- Stiff base of a weight bench's back cushion. Distances run along it from the hinge axis.
- The finished cushion reaches from 22 to 985 mm and is 298 mm wide, narrower at both ends. Its foam must wrap the board's edges.
- The board rests on four steel flats, 30 mm wide, at 140, 440, 740 and 880 mm. M8 screws come up through them 96 mm each side of the middle, or 42 mm at the last one.
- In the lowest position, 5 mm thick steel teeth rise at 278 and 393 mm, 37.5 mm each side of the middle. They reach up to 10 mm above the board's underside and are about 25 mm long there.
- Load: 4,450 N, spread over some 500 mm of the lifter's back.
- Covers are stapled on underneath.
- 2,000 a year, with no press tools.

Plywood holds staples and can be routed without tooling. Between flats 300 mm apart the load makes about 100 Nm. At 15 mm thick that gives some 11 MPa at the weakest section, which runs through the slots.

The outline follows the cushion 8 mm inside its edge, so the board is 282 mm wide and foam covers every edge. Four slots, 50 x 16 mm, let the teeth in with about 5 mm at each side and room at the ends for their swing. With 10 mm of tooth in a 15 mm board, the foam above stays untouched.

Eight 10 mm holes take M8 tee nuts from the top. Each has a 23 mm recess, 1.5 mm deep, which sinks the nut's flange flush so that it can't be felt through the foam or lift the glue line.

The part in CadQuery (millimetres):

```python
"""Back board."""

from math import cos, radians, tan
import cadquery as cq

PLATE = 5
MAIN = (50, 70)
BAR = 25
LADDER_FLOOR = -30
NOTCH_1 = 258.5
NOTCH_PITCH = 115.5
TOOTH_H = 41
TOOTH_R = 11
TOOTH_HOOK = 20
ROOT_R = 12.8
PAD_SCREW = 96
BACK_PLATES = (140, 440, 740)
HEAD_SCREW = 42
HEAD_PLATE_AT = 880
TOOTH_SLOT = (50, 16)
SLOTTED_TEETH = 2
BOARD = 15
BACK_PLAN = [(22.5, 135, 42), (190, 149, 1200), (720, 149, 900), (973, 110, 48), (989, 0, 350)]  # x, half width, radius
EDGE = 7
TEE_HOLE, TEE_SEAT, TEE_T = 10, 23, 1.5  # tee nut M8 x 11


def notch(k):
    """The centre of the rod that props the backrest, when it lies before tooth k: along the sloping beam that carries the teeth, and square to it, from the hinge axis."""
    return NOTCH_1 + (k - 1) * NOTCH_PITCH, LADDER_FLOOR + BAR / 2


def crown(k):
    """The centre of tooth k's round tip, measured in the same way."""
    hook, y = radians(TOOTH_HOOK), LADDER_FLOOR + TOOTH_H - TOOTH_R
    return notch(k)[0] + (ROOT_R + TOOTH_R) / cos(hook) - (y - LADDER_FLOOR - ROOT_R) * tan(hook), y


FRAME_X = MAIN[1] / 2
TOOTH_SLOTS = [(round(crown(k + 1)[0]), s * (FRAME_X + PLATE / 2)) for k in range(SLOTTED_TEETH) for s in (1, -1)]
BACK_SCREWS = [(x, s * y) for x, y in [*[(x, PAD_SCREW) for x in BACK_PLATES], (HEAD_PLATE_AT, HEAD_SCREW)] for s in (1, -1)]


def outline(corners):
    """A closed wire from corners (x, y, radius)."""
    points = [c[:2] for c in corners]
    shape = cq.Sketch().polygon(points + points[:1])
    for x, y, r in corners:
        shape = shape.reset().vertices(cq.selectors.NearestToPointSelector((x, y, 0))).fillet(r)
    return shape.reset().wires().val()


plan = outline([(x, -y, r) for x, y, r in BACK_PLAN if y] + BACK_PLAN[::-1])

result = (
    cq.Workplane("XY")
    .add(plan)
    .toPending()
    .offset2D(-(EDGE + 1))
    .extrude(BOARD)
    .faces(">Z")
    .workplane(origin=(0, 0, BOARD))
    .pushPoints(TOOTH_SLOTS)
    .slot2D(*TOOTH_SLOT)
    .cutThruAll()
    .pushPoints(BACK_SCREWS)
    .cboreHole(TEE_HOLE, TEE_SEAT, TEE_T)
)
```
